Design one pitch of a low gable roof for an outdoor steel kiosk; two of them meet at the ridge and slope down at 2.75°, under snow of 1.5 kPa. Measured from the ridge and from mid-length, the pitch rests on a ridge bar, on gables whose outer faces are 1150 mm either way, on two cross webs 669 mm to one side and 199 mm to the other, and on an eave fascia whose outer face is 1075 mm out, so its longest free span is 950 mm. Rain must drip clear of gables and fascia, the shop's stock sheet is 1250 × 2500 mm, and 400 pitches are needed a year.

Snow on the 950 mm span decides the thickness. Taken as a simple strip, 2.28 mm sheet sees 0.0015 × 950² / 8 / 0.866 = 195 MPa, below the 235 MPa yield of S235. Sheet of 2 mm would see 254 MPa and stay bent.

The pitch is a single piece, laser-cut and bent once. It is 2340 mm long, which carries it 20 mm past each gable. From ridge to eave it runs 1085 mm, then turns down in a lip about 30 mm long. The lip leans outward, so water leaves it about 20 mm clear of the fascia. The flat blank is about 1115 × 2340 mm and comes out of one stock sheet, so the roof has no seam except at the ridge.

The sheet has no holes and is the same from end to end. One part therefore serves both sides, turned round.

The model, in CadQuery:

```python
"""Roof sheet. One pitch, drawn level from the ridge, with a drip lip at the eave."""

import math

import cadquery as cq

SKIN = 2.28
DEPTH = 2250
OVERHANG = 25
VERGE = 20
EAVE_X, DRIP_OUT, DRIP_DOWN = 1085, 14, 26
ROOF_D = DEPTH + 2 * OVERHANG

# The lip's angle below level, and where the bend starts
fall = math.atan2(DRIP_DOWN + SKIN / 2, DRIP_OUT)
bend_x = EAVE_X - 1.5 * SKIN * math.tan(fall / 2)


def bend(radius, angle):
    """The point (x, z) on the bend at this radius, turned by angle from the top."""
    return (bend_x + radius * math.sin(angle), -SKIN + radius * math.cos(angle))


def tip(side):
    """The lip's end corner (x, z): 1 for the outer face, -1 for the inner."""
    return (
        EAVE_X + DRIP_OUT + side * SKIN / 2 * math.sin(fall),
        -DRIP_DOWN + side * SKIN / 2 * math.cos(fall),
    )


result = (
    cq.Workplane("XZ")
    .moveTo(0, 0)
    .lineTo(0, SKIN)
    .lineTo(bend_x, SKIN)
    .threePointArc(bend(2 * SKIN, fall / 2), bend(2 * SKIN, fall))
    .lineTo(*tip(1))
    .lineTo(*tip(-1))
    .lineTo(*bend(SKIN, fall))
    .threePointArc(bend(SKIN, fall / 2), (bend_x, 0))
    .close()
    .extrude(ROOF_D / 2 + VERGE, both=True)
)
```
